Under each of two slots in a coater's deck, a channel must catch up to 30 mL of spilled ink, and the solvent that rinses it, before it reaches mains parts below. Take x from the slot's middle, y from the machine's centre plane and z from the top of the cross bars: a bridge leg, 20 mm long and 10 mm thick, runs at y 125 over x ±200; at z -10.5 it steps inward to a foot that reaches from y 108 to 98. End plates with flat faces from z -1.5 to -31 close the channel at x ±214, and a drain with a 6 mm bore and 12 mm flange joins it from below at x 204, both watertight; 300 channels are needed a year.

Ink and solvent wash through this channel and its ends and drain are welded on, so it is 1 mm stainless 304, passivated after welding. A painted steel would depend on its coating there.

It is a laser-cut strip with two bends, 24 mm wide and 428 mm long, which leaves the leg 4 mm at each end. The floor falls 1.2°, or 9 mm, to a 6 mm drain hole 10 mm from the low end. The flanges are cut with a taper, so their rims lie level while the floor slopes.

The outer flange grows from 20.5 to 29.5 mm. The inner one is only 10 to 19 mm high, because the leg steps inward over it with 1.5 mm to spare. That is still enough: with the drain blocked, 30 mL would stand about 8 mm deep at the low end, where the lip rises 18 mm above the floor.

The model, in build123d:

```python
"""Gutter, drawn with its floor level and z from the floor's underside.

Fitted, it is turned 1.2 degrees about y, drain end down, and this origin lies 26.5 below the top of the cross bars.
"""

import math
from build123d import *

UP = (0, 0, 1)
DOWN = (0, 0, -1)
RIGHT = (1, 0, 0)
ABOVE = (Align.CENTER, Align.CENTER, Align.MIN)
GUTTER_L, GUTTER_Y, GUTTER_H, GUTTER_LIP, GUTTER_T = 428, (112, 136), 20.5, 10, 1  # under each deck slot
GUTTER_FALL = 1.2  # degrees toward the drain
GUTTER_DROP = GUTTER_L * math.tan(math.radians(GUTTER_FALL))
DRAIN_AT = (204, 124)
DRAIN_BORE = 6


def facing(at, way):
    """A place whose z points along way; on an upright face its y points up."""
    return Plane(at, RIGHT if way in (UP, DOWN) else Vector(UP).cross(Vector(way)), way).location


def block(x, y, z, mode=Mode.ADD):
    """A box; each size is a width about zero, or a pair of ends."""
    spans = [span if isinstance(span, tuple) else (-span / 2, span / 2) for span in (x, y, z)]
    with Locations(tuple((low + high) / 2 for low, high in spans)):
        Box(*(high - low for low, high in spans), mode=mode)


def drill(places, way, d, depth):
    with Locations(*[facing(at, way) for at in places]):
        Cylinder(d / 2, depth, align=ABOVE, mode=Mode.SUBTRACT)


def folded(plane, t, *corners):
    """Section of sheet bent at a radius of its thickness. Its outer face runs anticlockwise through the corners."""
    corners = [Vector(corner) for corner in corners]
    inward = [Vector(a.Y - b.Y, b.X - a.X).normalized() for a, b in zip(corners, corners[1:])]
    with BuildSketch(plane) as section:
        with BuildLine():
            for depth in (0, t):
                at, radius = corners[0] + inward[0] * depth, 2 * t - depth
                for corner, before, after in zip(corners[1:], inward, inward[1:]):
                    centre = corner + (before + after) * (2 * t / (1 + before.dot(after)))
                    bend = [centre - way * radius for way in (before, (before + after).normalized(), after)]
                    Line(at, bend[0])
                    ThreePointArc(*bend)
                    at = bend[-1]
                Line(at, corners[-1] + inward[-1] * depth)
            for end in (0, -1):
                Line(corners[end], corners[end] + inward[end] * t)
        make_face()
    return section.sketch


(inner, outer), deep = GUTTER_Y, GUTTER_H + 2 * GUTTER_DROP
with BuildPart() as gutter:
    extrude(folded(Plane.YZ, GUTTER_T, (inner, deep), (inner, 0), (outer, 0), (outer, deep)), GUTTER_L / 2 + GUTTER_H, both=True)
    with Locations(Rot(Y=-GUTTER_FALL) * Pos(Z=GUTTER_DROP / 2)):  # cut aslant, so that on the fitted part, whose floor falls, the ends stand plumb and the rims lie level
        block(GUTTER_L, GUTTER_Y, (-deep, GUTTER_H), Mode.INTERSECT)
        block(GUTTER_L, (inner, inner + GUTTER_T), (GUTTER_LIP, GUTTER_H), Mode.SUBTRACT)
    drill([DRAIN_AT], UP, DRAIN_BORE, GUTTER_T)

result = gutter.part
```
